Thirty a year, three per robot. The part closes the back of a wrist joint on an outdoor robot arm and is removed to reach the driver board. Datum: the joint's axis is z, and z = 0 where the axis of the housing's side neck crosses it; the neck points along +x. The barrel is 90 mm outside. Its rim is cut on a plane that passes z = 42 on the axis and rises by 9° toward the neck. Three bosses, 9 mm across with M3 threads, end in that plane at a radius of 37.5 mm, at 180° and ±60° from the neck. A foam ring, 2 mm free, lies on the outer 3.5 mm of the rim and should close to 1.4. Wires loop up to z = 57 within 29.5 mm of the point x = 6, y = 0. Loads are knocks and rain.

The wires set the height: the inside is flat at z = 57.5, and 2.5 mm of roof brings the top to 60. I print it in PA12 powder; thirty a year wouldn't repay a mould for a slanted shell with columns inside.

A short band follows the slanted rim. From there a bevel runs up to a flat top 68 mm across, set 6.3 mm toward the neck to stay over the wires. Three columns of 10 mm stand on the housing's bosses, so the screws pull plastic onto metal and can't crush the seal. The edge is stepped back by 1.4 mm over the foam ring, which squeezes it by 30 %. Each column has a 3.4 mm hole and, from 4 mm above the boss, a 6.5 mm counterbore that sinks the screw's head. Water stands in the counterbores, and under a bare head it would creep down the 0.2 mm gap round the screw, which ends inside the foam ring, by the driver board. So a steel sealing washer for M3, faced with rubber, 6 mm across and 1 mm thick, goes under each head, rubber down: the screw presses the rubber onto the plastic and against its own thread. An M3 x 12 screw then enters the boss by 12 − 4 − 1 = 7 mm.

The model, in CadQuery:

```python
"""Small lid."""

import math
import cadquery as cq

CLEAR = {2: 2.4, 3: 3.4, 4: 4.5, 5: 5.5, 6: 6.6, 8: 9}
D, TOP, RIM = 90, 60, 42
RIM_SLANT = 9  # the lids sit on a slant, highest at the neck
LID_WALL, LID_BOSS, LID_BOSS_IN, LID_ANGLES = 2.5, 9, 7.5, (180, 60, -60)
GASKET_W = 3.5
GASKET_SEAT = 1.4


def discs(d, z0, z1, places):
    return (
        cq.Workplane(origin=(0, 0, z0))
        .pushPoints(places)
        .cylinder(z1 - z0, d / 2, centered=(True, True, False))
    )


def make_ring(outer, bore, length, plane):
    """A plain ring; here it cuts the step over the foam ring."""
    return cq.Workplane(plane).circle(outer / 2).circle(bore / 2).extrude(length)


def rim_plane(lift=0, slant=RIM_SLANT):
    a = math.radians(slant)
    return cq.Plane(
        origin=(0, 0, RIM + lift),
        xDir=(math.cos(a), 0, math.sin(a)),
        normal=(-math.sin(a), 0, math.cos(a)),
    )


def lid_places():
    r = D / 2 - LID_BOSS_IN
    spots = [(r * math.cos(math.radians(a)), r * math.sin(math.radians(a))) for a in LID_ANGLES]
    return [(x, y, RIM + x * math.tan(math.radians(RIM_SLANT))) for x, y in spots]


def lid_body(inset, low):
    """The cap: a short band on the slanted rim, then a bevel that is widest away from the neck."""
    r = D / 2 - inset
    bevel = RIM_SLANT / 3
    return (
        cq.Workplane(rim_plane(low))
        .ellipse(r / math.cos(math.radians(RIM_SLANT)), r)
        .copyWorkplane(cq.Workplane(rim_plane(0.085 * D - inset / 2, bevel)))
        .ellipse(r / math.cos(math.radians(bevel)), r)
        .copyWorkplane(cq.Workplane("XY", origin=(0.07 * D, 0, TOP - min(inset, LID_WALL))))
        .circle(0.38 * D - inset / 2)
        .loft(ruled=True)
    )


places = lid_places()

above_rim = cq.Workplane(rim_plane()).box(2 * D, 2 * D, 2 * TOP, centered=(True, True, False))
columns = (
    discs(LID_BOSS + 1, -3, TOP, places)
    .intersect(lid_body(1, -0.5))
    .intersect(above_rim)
)

lid = (
    lid_body(0, 0)
    .cut(lid_body(LID_WALL + 1, -1))
    .union(columns)
    .cut(make_ring(D + 6, D - 2 * GASKET_W - 0.4, GASKET_SEAT + 1, rim_plane(-1)))
    .cut(discs(CLEAR[3], -3, 4, places))
    .cut(discs(6.5, 4, TOP, places))  # takes the head and a sealing washer 6 x 1, rubber down
)

result = lid
```
